The charging socket of a pool robot stands in its deck and goes 2 m under water in every run. It needs a cover that a wet hand can open and that can't be lost.

From the deck's seat, z = 0, on the socket's axis:
- The socket's ring nut is 14.8 mm across up to z 1.1, widens to 16 mm between z 1.7 and 3.0, and ends at z 3.6 with a 0.6 mm chamfer. Nothing of the socket stands higher. The socket's gasket lies under the deck; the nut's foot and thread have none.
- The seat is a recess 23 mm across at its floor; the deck round it falls about 6° toward the tail. It lies at z 3.7 to the left and right of the axis, and at z 5.4 18 mm ahead of it. The switch knob's recess begins 16 mm behind the axis, with its floor at z -1.
- A 1.2 mm cord ties the cover to the hull.
- Chlorinated water at 10 to 35 °C, and full sun.
- It is opened by hand for every charge.
- 20,000 a year.

The nut is wider at the top than at its foot, so a soft cover can grip it with no thread or latch. EPDM stands chlorine and sun, and pressing it in a mould leaves an undercut that strips off the core.

A bead 14.8 mm across sits under the nut's wide part. To pass it, the rubber stretches from 14.8 to 16 mm, 8 %. Above the bead the bore is 15.7 mm, so it squeezes the 16 mm nut by 0.15 mm all round, and that is the seal between cap and nut. It doesn't stop water that creeps under the nut's foot and up its thread to the pins, so foot and thread must be coated with silicone sealant when the nut is screwed on. The roof clears the nut by 0.3 mm, so it doesn't lift the cap off its bead.

The cap is 7.5 mm high. Its tab is the top 2 mm and reaches 18 mm from the axis, so with the tab to the side its underside lies 1.8 mm above the deck and a fingernail fits under it. Toward the nose the deck rises and leaves only 0.1 mm under the tab's end, so the cap must be put on with its tab to the side; a finger against the tab can turn it there. A 2.4 mm hole in the tab takes the cord.

The model, in build123d:

```python
"""Socket cap."""

from math import radians, tan
from build123d import *

DRAFT = 1
SOCKET_RING = (16, 3.6)
CAP_HEIGHT, CAP_TAB = 7.5, 2


def lean(length, angle=DRAFT):
    return abs(length) * tan(radians(angle))


def both(x):
    return -x, x


class Boss(BasePartObject):
    """A round feature, d across at z0, that narrows by its draft on the way to z1; lead chamfers a bore's mouth or a spigot's end."""

    def __init__(self, d, z0, z1, draft=DRAFT, mode=Mode.ADD, lead=0):
        base = Plane((0, 0, z0), x_dir=(1, 0, 0), z_dir=(0, 0, z1 - z0))
        length = abs(z1 - z0)
        body = Solid.make_cone(d / 2, d / 2 - lean(length, draft), length, base) if draft else Solid.make_cylinder(d / 2, length, base)
        if lead and mode == Mode.SUBTRACT:
            body += Solid.make_cone(d / 2 + lead, d / 2 - lead, 2 * lead, base)
        elif lead:
            body = body.chamfer(lead, None, body.edges().sort_by(Axis(base.origin, base.z_dir))[-1:])
        super().__init__(body, mode=mode)


class Pad(BasePartObject):
    """A block over the spans x and y at z0, with corner radius r, that narrows by its draft on the way to z1."""

    def __init__(self, x, y, z0, z1, r=0, draft=DRAFT, mode=Mode.ADD):
        block = Solid.make_box(abs(x[1] - x[0]), abs(y[1] - y[0]), abs(z1 - z0), Plane((min(x), min(y), min(z0, z1))))
        if r:
            block = block.fillet(r, block.edges().filter_by(Axis.Z))
        if draft:
            block = block.draft(block.faces().sort_by(Axis.Z)[1:-1], Plane((0, 0, z0), z_dir=(0, 0, z1 - z0)), draft)
        super().__init__(block, mode=mode)


class Turned(BasePartObject):
    """The profile [(r, z), ...] revolved about z, all round or through an angle to each side of x."""

    def __init__(self, *profile, angle=360, mode=Mode.ADD):
        face = Face(Wire.make_polygon([(r, 0, z) for r, z in profile]))
        super().__init__(Solid.revolve(face.rotate(Axis.Z, -angle / 2 % 180 - 180 if angle < 360 else 0), angle, Axis.Z), mode=mode)


ring, height = SOCKET_RING[0] / 2, SOCKET_RING[1]
with BuildPart() as cap:
    Turned((0, 0), (10, 0), (9.6, CAP_HEIGHT), (0, CAP_HEIGHT))
    fillet(cap.edges().sort_by(Axis.Z)[-1], 1.2)
    Pad((6, 18), both(4), CAP_HEIGHT - CAP_TAB, CAP_HEIGHT, 3, 0)  # pull tab; a nail fits under it
    with Locations((14, 0)):
        Boss(2.4, 2, CAP_HEIGHT, 0, Mode.SUBTRACT)
    Turned((0, CAP_HEIGHT - 1.5), (4.5, CAP_HEIGHT - 1.5), (5.5, CAP_HEIGHT), (0, CAP_HEIGHT), mode=Mode.SUBTRACT)
    # it seals on the socket's ring nut
    Turned((0, 0), (ring - 0.2, 0), (ring - 0.6, 0.5), (ring - 0.6, 1), (ring - 0.15, 1.5), (ring - 0.15, height + 0.3), (0, height + 0.3), mode=Mode.SUBTRACT)

result = cap.part
```
